- The small focus knob on each side of a microscope, outside the coarse knob. Two per instrument, 6,000 a year.
- One turn moves the focus 0.2 mm; users set it to 2 µm with one finger. Torque 10 to 30 N mm.
- Datum: outer end face of the coarse knob (53 mm across), z outward. The two knobs turn separately.
- Three screw heads, 5.5 mm across and 3 mm high, stand on that face at 16 mm radius. The fine knob passes over them.
- On one side of the microscope, a coil spring 8.6 mm across surrounds the shaft from z 0.8 to 6.7.
- A knurled brass hub, 10 mm across, from z 6.7 to 13.2, is to be held in the knob. Its M3 set screw lies at z 9.7 and must stay within reach of a key from the side.
- Wiped with 70% ethanol.

Fine touch comes from diameter. The grip tapers from 44 to 37 mm, so 1 mm of finger travel moves the focus about 1.6 µm. It stays smaller than the coarse knob, which leaves that one's edge free to grasp. Twenty flutes, deepening to 1 mm at the outer end, give the finger a hold.

The knob is injection moulded in ABS, and the brass hub is bonded in with epoxy afterwards. The hub gives the set screw a metal thread. If it were moulded in, the boss could crack when the knob is wiped. ABS shrinks about 0.5% as it cools and the brass would hold it open, which leaves some 11.5 MPa of tension (0.005 x 2,300 MPa), and more beside the key's hole, where ethanol runs in and attacks stretched ABS. So the bore is 10.1 mm, which leaves 0.05 mm all round for the epoxy. The knurl gives the epoxy a hold, and 30 N mm puts only 0.03 MPa on the joint. While it sets, a greased M3 screw through the key's hole keeps the hub's thread in line and clean.

The knob is a cap with walls of about 2 mm. Just above the screw heads its inside radius is 19.4 mm against the 18.75 mm they reach, so it turns over them freely. The boss round the hub is only 1.35 mm thick and begins where the spring ends.

A 3.4 mm hole runs from the rim through the boss to the set screw. It lies across the mould's opening direction and costs one slide. The rim stops 0.2 mm off the coarse knob.

CAD program (OpenSCAD, mm):

```openscad
// Fine knob. z = 0 is its rim, 0.2 mm out from the coarse knob's end face.

$fn = 96;
eps = 0.01;

KNOB_WALL = 2;
FLUTES = 20;
FINE_KNOB_D = 44;
FINE_KNOB_END_D = 37;
FINE_KNOB_L = 15;
FINE_HUB_D = 10;
FINE_HUB_BORE = FINE_HUB_D + 0.1;  // room for epoxy: the hub is bonded in after moulding, so that the boss isn't stretched
FINE_HUB_L = 6.5;
FINE_HUB_AT = FINE_KNOB_L - KNOB_WALL - FINE_HUB_L;
FINE_SCREW_AT = FINE_HUB_AT + FINE_HUB_L / 2 - 0.25;
ceiling = FINE_KNOB_L - KNOB_WALL;


function arc(x, y, r, from, to, steps = 24) =
    [for (i = [0 : steps]) let (a = from + (to - from) * i / steps) [x + r * cos(a), y + r * sin(a)]];


// A cone whose upper edge is rounded.
module rounded_cone(r1, r2, length, corner) {
    rise = (r1 - r2) / length;
    x = r1 - rise * (length - corner) - corner * sqrt(1 + rise * rise);
    rotate_extrude($fn = 240)
        polygon(concat(
            [[0, 0], [r1, 0]],
            arc(x, length - corner, corner, atan(rise), 90),
            [[0, length]]
        ));
}


// A moulded boss from its free end at z, which widens by the draft up to the ceiling, with a fillet at its root.
module post(z, radius, draft, root) {
    x = radius + (ceiling - root - z) * tan(draft) + root / cos(draft);
    rotate_extrude()
        polygon(concat(
            [[0, z], [radius, z]],
            arc(x, ceiling - root, root, 180 - draft, 90),
            [[x, ceiling + 0.5], [0, ceiling + 0.5]]
        ));
}


// A solid tapered grip whose flutes begin at start and deepen toward its end.
module fluted(base_d, end_d, length, start, corner, flute_r, count = FLUTES) {
    rise = (base_d - end_d) / 2 / length;
    a = [base_d / 2 - rise * start + flute_r, 0, start];
    b = [end_d / 2 + flute_r - 1, 0, length];
    difference() {
        rounded_cone(base_d / 2, end_d / 2, length, corner);
        for (k = [0 : count - 1])
            rotate([0, 0, 360 * (k + 0.5) / count])
                translate(a - (b - a) * 0.05)
                    rotate([0, atan2(b[0] - a[0], b[2] - a[2]), 0])
                        cylinder(r = flute_r, h = length);
    }
}


module fine_knob_body() {
    fluted(FINE_KNOB_D, FINE_KNOB_END_D, FINE_KNOB_L, 3, 2.5, 3);
}


// The hollow under the ceiling, open at the bottom.
module room() {
    r1 = FINE_KNOB_D / 2 - 1.8;
    r2 = FINE_KNOB_END_D / 2 - 2.1;
    translate([0, 0, -eps])
        rounded_cone(r1 + (r1 - r2) / ceiling * eps, r2, ceiling + eps, 1);
}


// The hole in a fine knob through which its set screw is reached.
module key_way() {
    translate([FINE_HUB_D / 2 - 1, 0, FINE_SCREW_AT])
        rotate([0, 90, 0])
            cylinder(d = 3.4, h = FINE_KNOB_D);
}


difference() {
    union() {
        difference() {
            fine_knob_body();
            room();
        }
        post(FINE_HUB_AT, FINE_HUB_D / 2 + 1.4, 0.7, 0.5);
    }
    cylinder(d = FINE_HUB_BORE, h = ceiling);
    key_way();
}
```
